A three-pole circuit breaker stands with its handles out through the 1.5 mm front wall of a control cabinet, and this part holds it there from inside. The breaker's body is 54 mm wide and 80 mm high, and reaches 48 mm in from the wall's inner face; its shoulders bear on that face. Wires enter at its top and bottom ends, which must stay free. The wall has two 4.5 mm holes for M4 screws, level with the breaker's middle and 38 mm to either side of it. Switching pushes the breaker inward with some 50 N. The cabinet is dry inside. Quantity: 200 a year.

The breaker needs a stop behind it and two feet on the wall, which is the shape of a hat. I fold one from a strip of 1.5 mm galvanised steel with four bends.

Inside, the hat is 47.5 mm deep, 0.5 mm less than the breaker. At the full 48 mm the ears would meet the wall just as the hat meets the body, so the screws could not clamp it, and a hat folded a few tenths too deep would leave it loose. At 47.5 mm the ears first stand 0.5 mm off the wall, so that tightening the screws draws the ears to the wall and holds the body between wall and bracket. It is 57 mm wide inside, which leaves 1.5 mm on each side of the 54 mm body.

The strip is 40 mm wide and crosses the middle of the 80 mm body. That leaves 20 mm free at each end for the wires.

The ears reach 46 mm from the middle, with a 4.5 mm hole at 38 mm. A push of 50 N is 25 N on each M4 screw, so the sheet's thickness is set by folding and handling, not by load. The ears are folded first, while the strip is still flat. The zinc coating is finish enough inside a cabinet.

The model, in CadQuery:

```python
"""Breaker bracket. z = 0 is the back of the hat; the ears end at z = 49, 0.5 short of the wall's inner face until the screws draw them up, and y runs up the breaker."""

import cadquery as cq

CLEAR = {4: 4.5, 5: 5.5, 6: 6.6, 8: 9, 10: 11, 12: 13.5, 16: 17.5}

SHEET = 1.5
BREAKER = dict(w=54, deep=48, screws=38)
BRACKET_W, BRACKET_EAR, BRACKET_INSIDE = 40, 19, BREAKER["w"] / 2 + SHEET
BRACKET_DEEP = BREAKER["deep"] - 0.5  # inside: less than the body, so that the screws clamp it

inside, ear = BRACKET_INSIDE, BREAKER["w"] / 2 + BRACKET_EAR
outside, top = inside + SHEET, BRACKET_DEEP + SHEET

# half of the hat section, bent to an inner radius of one sheet
bracket = (
    cq.Workplane("XZ")
    .lineTo(outside - 2 * SHEET, 0)
    .tangentArcPoint((outside, 2 * SHEET), relative=False)
    .lineTo(outside, top - 2 * SHEET)
    .tangentArcPoint((outside + SHEET, BRACKET_DEEP), relative=False)
    .lineTo(ear, BRACKET_DEEP)
    .lineTo(ear, top)
    .lineTo(inside + 2 * SHEET, top)
    .tangentArcPoint((inside, top - 2 * SHEET), relative=False)
    .lineTo(inside, 2 * SHEET)
    .tangentArcPoint((inside - SHEET, SHEET), relative=False)
    .lineTo(0, SHEET)
    .close()
    .extrude(BRACKET_W / 2, both=True)
    .mirror("YZ", union=True)
)

bracket = (
    bracket.copyWorkplane(cq.Workplane("XY", origin=(0, 0, top)))
    .pushPoints([(BREAKER["screws"], 0), (-BREAKER["screws"], 0)])
    .hole(CLEAR[4], SHEET)
)

result = bracket
```
